Where a cable leaves a plastic housing, the hard edge of the wall would wear its jacket. This part protects the cable there. Datum: the wall's inner face x = 0, outward positive, on the cable's axis; mm.

- Cable: smooth jacket, 8.6 diameter.
- Wall: 2 thick, with a U-shaped slot 11 wide. Cable and part are laid into it from the side, and a cover then closes the slot.
- Inside, a cable clamp starts at x = -5.3, and ribs leave 15.8 clear across the axis.
- Outside, the housing's recessed mouth ends at about x = 12. The part should stay within it.
- It mustn't slip out when the cable is pulled or bent. The clamp takes the 100 N pull, not this part.
- Surroundings: up to 120 °C, room air.

The part has to be soft, stand 120 °C and sit between a round cable and a U-shaped slot. It is moulded in EPDM as a plain sleeve with one collar.

The bore is 8.6 mm and the outside 11 mm, so 1.2 mm of rubber lies between jacket and wall. The sleeve is 16 mm long. It starts just clear of the clamp and runs 9 mm past the wall's outer face, which keeps the jacket off the edge when the cable bends, and still ends about 1 mm inside the mouth. Rubber so thin and soft hardly stiffens the cable, so it doesn't spread the bend.

The collar is 14 mm across and 2 mm thick and sits behind the wall. It stands 1.5 mm proud all round, so the sleeve can't be drawn out through the slot. The mould parts at the collar, and a pin forms the bore.

The model, in CadQuery:

```python
"""Bushing. Z runs outward along the cable from the sleeve's inner end: z = 0 here is x = -5 in the brief."""

import cadquery as cq

WALL = 2
CABLE_D = 8.6
BUSH_D = 11
BUSH_L = 16
COLLAR_D, COLLAR_AT = 14, 2.5  # the bushing's collar behind the housing's wall

collar = cq.Workplane("XY", origin=(0, 0, COLLAR_AT)).circle(COLLAR_D / 2).extrude(WALL)

result = (
    cq.Workplane("XY")
    .circle(BUSH_D / 2)
    .extrude(BUSH_L)
    .union(collar)
    .faces(">Z")
    .workplane()
    .hole(CABLE_D)
)
```
